Design the knob with which a mower's owner sets the cutting height.
- Datum: the hub's axis, and the floor of the round dial well, 84 mm across, in which the knob stands.
- Hub: 17.3 mm across, with a flat 7.6 from the axis, ending 16 above the floor. Opposite the flat is a barb 3.4 wide and 0.55 proud, with its catching face 7.4 above the floor.
- A fixed collar, 26 across, ends 5 above the floor.
- The setting is read on marks between 33 and 39 from the axis. Mid-setting lies 90° clockwise from the flat, seen from above.
- Turns 72° each way. There it must meet two pegs, 4 mm across and 8.3 high, 25 from the axis and 86° either side of mid-setting.
- Torque about 0.4 N m, by fingers, perhaps gloved.
- A hatch closes 23 above the floor.
- Service must be able to take the knob off undamaged.
- Sun and rain; 100,000 a year.

Three jobs meet here: grip, pointer and end stop. One ASA moulding does them all, in a colour that lasts in the sun.

- **Grip:** 34 mm across and 13.7 high. At 0.4 N m the fingers push with 0.4 / 0.034 = 12 N each. Its top stays 4 mm under the closed hatch.
- **Pointer:** 8 mm wide and reaching 30 mm from the axis, it ends just short of the marks. Its flanks meet the pegs over 3 mm of height, so no separate stop is needed.
- **Hub fit:** an inner sleeve has a flatted bore of 17.4 mm. The rest is hollow, which avoids sink marks on top.
- **Snap:** two slots turn one side of the sleeve into a springy tongue, whose window drops over the hub's barb.
- **Removal:** as the hub is drawn, the knob can't be taken off undamaged. The hub's barb has a square underside, which holds against a straight pull, and the tongue lies only 0.05 mm from the hub, so a blade through the matching window in the outer wall finds nothing to get behind. The hub's designer is therefore asked for two changes, which must be made before the knob is. The barb's outer face is to follow the hub's round, 0.55 mm proud over its whole width, so that the tongue need spring outward only 0.4 mm; the corners of a flat face would take 0.6 mm. Its underside is to start 7.4 mm above the floor and rise outward at 45° over that full 0.55 mm. The tongue takes about 15 N to bend over this barb, so at a friction of 0.3 a pull of 15 × 1.3 / 0.7 = 28 N frees the knob. A slide in the mould forms both windows.

The model, in CadQuery:

```python
"""Height knob. A tongue of its sleeve catches the hub's barb, whose underside must slope at 45° for a pull to free the knob; the window in its side lets in the mould's slide. The hub's axis is z, and the floor of the dial well lies at z = 179."""

import math
import cadquery as cq

DRAFT, FINE = 1, 0.6  # degrees
SNAP_PLAY = 0.2
KNOB_Z = (184.3, 198)
KNOB_R = 17
POINTER = (30, 8)
DETENT_HUB_D = 18.3
DETENT_TOP = 195
KNOB_CATCH_Z, KNOB_CATCH_W = 186.4, 3.4

(z0, z1), (reach, wide) = KNOB_Z, POINTER
foot = z0 - 1  # the hollows are drawn from just below the rim
deep = DETENT_TOP - foot
slope = math.tan(math.radians(FINE))
flare = deep * slope


def rounded(length, width, r):
    """A rectangle with round corners."""
    return cq.Sketch().rect(length, width).vertices().fillet(r)


def d_shape(d, flat):
    """A bore with one flat, on its +x side; the sizes hold at DETENT_TOP."""
    bore = cq.Workplane("XY", origin=(0, 0, foot)).circle(d / 2 + flare).extrude(deep, taper=FINE)
    block = (
        cq.Workplane("XY", origin=((flat - d) / 2, 0, foot))
        .rect(flat + d + 2 * flare, 2 * d + 2 * flare)
        .extrude(deep, taper=FINE)
    )
    return bore.intersect(block)


# Round cap and pointer
cap = (
    cq.Workplane("XZ")
    .polyline([(0, z0), (KNOB_R, z0), (KNOB_R, z0 + 2), (KNOB_R - 0.8, z1), (0, z1)])
    .close()
    .revolve(360, (0, 0, 0), (0, 1, 0))
    .faces(">Z")
    .edges()
    .fillet(2)
)
pointer = (
    cq.Workplane("XY", origin=(0, -reach / 2, z0))
    .placeSketch(rounded(wide, reach, 3))
    .extrude(z1 - 3 - z0, taper=FINE)
)
knob = cap.union(pointer)

# Hollow around the sleeve, and inside the pointer
groove_r = KNOB_R - 3
sleeve_r = DETENT_HUB_D / 2 + 1.2 + slope
groove = (
    cq.Workplane("XZ")
    .polyline([
        (sleeve_r, foot),
        (groove_r + 0.05 * deep, foot),
        (groove_r, DETENT_TOP),
        (sleeve_r + flare, DETENT_TOP),
    ])
    .close()
    .revolve(360, (0, 0, 0), (0, 1, 0))
)
slot_y0, slot_y1 = -reach + 2.3, -KNOB_R - 1
pointer_slot = (
    cq.Workplane("XY", origin=(0, (slot_y0 + slot_y1) / 2, foot))
    .placeSketch(rounded(3.4, slot_y1 - slot_y0, 1))
    .extrude(z1 - 5.5 - foot, taper=DRAFT)
)
knob = knob.cut(groove).cut(pointer_slot)

# Bore for the hub, with its lead-in
lead_in = cq.Workplane("XY", origin=(0, 0, foot)).circle(DETENT_HUB_D / 2 + 0.2).extrude(1.4)
knob = knob.cut(d_shape(DETENT_HUB_D - 0.9, 7.65)).cut(lead_in)

# Slits that free the tongue
slits = (
    cq.Workplane("XY", origin=(0, 0, foot))
    .pushPoints([(-8.5, 4.6), (-8.5, -4.6)])
    .rect(7 + 2 * flare, 1.6 + 2 * flare)
    .extrude(deep, taper=FINE)
)

# Window for the mould's slide
window = cq.Workplane("XY", origin=(-KNOB_R - 1, 0, KNOB_CATCH_Z - SNAP_PLAY)).box(
    KNOB_R + 1 - 7.5, KNOB_CATCH_W + 0.6, 3.2 + SNAP_PLAY, centered=(False, True, False)
)
knob = knob.cut(slits).cut(window)

result = knob
```
